A cabinet door must stop at 110° without straining its hinges. A link 230 between centres is pivoted on the door; its other end carries a 7.9 mm bush that slides along the cabinet's wall. This part guides the bush and stops it.

Datum is the hinge axis, seen from above with the door shut. The wall's face, stainless sheet 2.28 thick, lies 21 inboard. The link's pivot is 120 forward and 5.1 inboard. The door's skin is 27 out from the wall. The door's hinge leaf takes up the first 74 forward of the axis. With 100 N at the edge of the open door, the link pulls with 470 N, about 32° off the wall's direction. The bush must never be what stops the closing door. Disinfectant is wiped over it. 200 a year.

The part is a flat bar with a slot, laser-cut from 6.35 mm stainless 304, which can be welded to the stainless wall and needs no coating. It stands 26 out from the wall, 1 short of the skin, with the slot along its middle.

With the slot 13 from the wall, the bush sits 350 forward of the hinge when the door is shut and 158 forward at 110°. The slot's rear end is one bush radius past the second place, so it stops the door there. The front end leaves about 4 free beyond the shut position, so the bush doesn't stop the closing door. At 8.5 wide, the slot gives the bush 0.6 of play.

Two 20 mm tabs enter slots in the wall and locate the track for welding. One is centred 159 forward, right beside the stopping end, so the 470 N passes into the wall there and not along the bar. Behind the slot 22 of solid metal remain.

The model, in FreeCAD:

```python
"""Stay track. Welded to the door wall at its tabs. The slot's rear end stops the open door: 100 N at the door's edge is 470 N in the link.
The hinge axis stands at HINGE, not at the origin; x is outward from the wall, the front is -y, and z = 0 is the track's underside."""

import math
import FreeCAD as App
import Part
from FreeCAD import Vector

WALL = 3
HALF = 230
LINER_X = (-215, 200)
DOOR_WALL_T = 2.28  # it carries latch and hinge
TUBE = 20
TAPE_T = 1.1
TUBE_X = HALF - WALL - TAPE_T - TUBE / 2
HINGE = (221, 274)
DOOR_SWING = 110
STAY_ARM, STAY_L, STAY_W, STAY_T, STAY_PIN, STAY_WASHER = 120, 230, 16, 6.35, 8, 1.6
STAY_PIVOT = (TUBE_X, HINGE[1] - STAY_ARM)
TRACK_W = 26
TRACK_Y = (-91, 142)
TRACK_TABS = (-60, 115)
TRACK_TAB = 20
TRACK_X = LINER_X[1] + TRACK_W / 2


def stay_slide(angle):
    """Where the stay's sliding end lies in its track, with the door open by angle."""
    hinge = Vector(*HINGE, 0)
    pivot = hinge + App.Rotation(Vector(0, 0, 1), angle).multVec(Vector(*STAY_PIVOT, 0) - hinge)
    return TRACK_X, pivot.y - math.sqrt(STAY_L ** 2 - (pivot.x - TRACK_X) ** 2)


DISC_STACK = (16, 8.2, 2.4)  # at the link's pivot, the head of a second, equal bush squeezes three disc springs from 3.15 to this height: their 330 N hold the open door
BUSH_SHANK, BUSH_HEAD = STAY_WASHER + STAY_T + DISC_STACK[2], 4
STAY_BUSH = [(STAY_PIN - 0.7, 0), (STAY_PIN - 0.1, 0.3), (STAY_PIN - 0.1, BUSH_SHANK), (STAY_W, BUSH_SHANK), (STAY_W, BUSH_SHANK + BUSH_HEAD)]

front, rear = stay_slide(0)[1] - STAY_PIN, stay_slide(DOOR_SWING)[1] + STAY_BUSH[1][0] / 2

track = Part.makeBox(TRACK_W, TRACK_Y[1] - TRACK_Y[0], STAY_T, Vector(LINER_X[1], TRACK_Y[0], 0))
corners = [e for e in track.Edges
           if abs(e.Length - STAY_T) < 1e-4 and e.CenterOfMass.x > TRACK_X]
track = track.makeFillet(5, corners)

tabs = [Part.makeBox(2 * DOOR_WALL_T, TRACK_TAB, STAY_T, Vector(LINER_X[1] - DOOR_WALL_T, y - TRACK_TAB / 2, 0))
        for y in TRACK_TABS]
track = track.multiFuse(tabs).removeSplitter()

r = (STAY_PIN + 0.5) / 2
a = Vector(TRACK_X - r, front + r, 0)
b = Vector(TRACK_X + r, front + r, 0)
c = Vector(TRACK_X + r, rear - r, 0)
d = Vector(TRACK_X - r, rear - r, 0)
slot = Part.Wire([
    Part.Arc(a, Vector(TRACK_X, front, 0), b).toShape(),
    Part.LineSegment(b, c).toShape(),
    Part.Arc(c, Vector(TRACK_X, rear, 0), d).toShape(),
    Part.LineSegment(d, a).toShape(),
])
track = track.cut(Part.Face(slot).extrude(Vector(0, 0, STAY_T)))

result = track
Part.show(result)
```
